At the end of a robot arm, tools must bolt to a face to ISO 9409-1-31.5-4-M5: four M5 threads on a 31.5 mm circle, a 20 mm centring bore and a 5 mm pin. Behind it is the last joint's output ring, 68 mm outside with a 58 mm cup; from the joint's output face the cup's floor is at 4 mm and its rim at 13.5 mm, screw heads inside reach 7 mm height and 32 mm diameter, and countersunk M3 screws come in radially at 9 mm height, at ±37° and ±135°. Two leads of 4 and 2.6 mm pass the centre through a seal, the joint's peak is 18 N·m, a 1 kg load hangs about 0.21 m ahead, and rain reaches the face; 200 a year.

The part is a plug that fills the output ring and turns its cup into a standard tool face. It is turned from 6061-T6, then drilled, reamed and tapped in a jig.

A spigot just under 58 mm centres it in the cup, and a 68 mm collar, 2.5 mm thick, rests on the rim and puts the tool face at 16 mm. Four radial M3 threads meet the ring's screws. At 18 N·m each carries 18 / 0.029 / 4 = 155 N, about 31 MPa in shear. Their uneven angles let the flange fit one way only.

The back is hollowed to 44 mm diameter up to 7.5 mm, which clears the screw heads by 0.5 mm. Above that the M5 threads are still 8.5 mm long, 1.7 times their diameter.

The centring bore is 4 mm deep. Below it the hole narrows to 12 mm, and the 4.5 mm web around it takes a grommet that seals the leads, whatever tool is on. The grommet doesn't shut the four M5 threads and the pin's hole, which run right through into the cup and, left open, would let rain into the joint. Blind threads would be too short: the drill's point, the tap's lead and a floor would take about 3.5 of the 8.5 mm. So the pin is pressed in with anaerobic sealant, and the tool's screws go in with a medium-strength one, put on afresh at each change of tool. While no tool is on, four M5 × 8 screws with a sealing ring under the head, supplied with the flange, close the threads. Their tips end at 16 - 8 = 8 mm, 1 mm clear of the screw heads in the cup.

The model, in FreeCAD:

```python
"""Tool flange. ISO 9409-1-31.5-4-M5"""

import FreeCAD as App
import Part
from FreeCAD import Vector
from math import cos, radians, sin

RING_TOP = 13.5
RING_SCREW_Z = 9
BARREL, CUP, SCREWS = 68, 58, 4
LEAD_IN = 0.5
FLANGE_Z, FLANGE_PCD, FLANGE_BORE, FLANGE_PIN = 16, 31.5, 20, 5  # ISO 9409-1-31.5-4-M5
FLANGE_PORT = 12
FLANGE_BACK = 7.5


def polar(radius, angle):
    return radius * cos(radians(angle)), radius * sin(radians(angle))


def circle_of(pcd, count):
    """Evenly spaced places that straddle the x axis."""
    return [polar(pcd / 2, (k + 0.5) * 360 / count) for k in range(count)]


def along_x(x, y=0, z=0):
    """A frame whose z runs along x."""
    return App.Placement(Vector(x, y, z), App.Rotation(Vector(0, 1, 0), 90))


def rod(d, start, end, at=(0, 0)):
    return Part.makeCylinder(d / 2, end - start, Vector(at[0], at[1], start))


def turned(corners):
    """Revolves corners (radius, height) about the z axis."""
    points = [Vector(radius, 0, height) for radius, height in corners]
    profile = Part.Face(Part.makePolygon(points + points[:1]))
    return profile.revolve(Vector(0, 0, 0), Vector(0, 0, 1), 360)


def ring_screws():
    """Frames of the radial screws round an output ring, with z outward. Two stand closer together, so that the link fits one way only."""
    half = [(k + 0.5) * 360 / SCREWS - 8 * (k == 0) for k in range(SCREWS // 2)]
    return [App.Placement(Vector(0, 0, 0), App.Rotation(Vector(0, 0, 1), side * angle)) * along_x(BARREL / 2 - 0.2, z=RING_SCREW_Z)
            for side in (1, -1) for angle in half]


r, cup, bore, port = BARREL / 2, CUP / 2 - 0.02, FLANGE_BORE / 2, FLANGE_PORT / 2
part = turned([(port, FLANGE_BACK), (22, FLANGE_BACK), (22, 4.5), (cup - LEAD_IN, 4.5), (cup, 5), (cup, RING_TOP), (r, RING_TOP), (r, FLANGE_Z - 0.4), (r - 0.4, FLANGE_Z),
               (bore + LEAD_IN, FLANGE_Z), (bore, FLANGE_Z - LEAD_IN), (bore, FLANGE_Z - 4), (port, FLANGE_Z - 4)])
# These open into the cup: pin and tool screws go in with sealant, and sealed M5x8 screws close empty threads
for place in circle_of(FLANGE_PCD, 4):
    part = part.cut(rod(5, 0, FLANGE_Z, place))
part = part.cut(rod(FLANGE_PIN, 0, FLANGE_Z, (FLANGE_PCD / 2, 0)))
for frame in ring_screws():
    part = part.cut(rod(3, -14, 0).transformed(frame.toMatrix()))

result = part
Part.show(result)
```
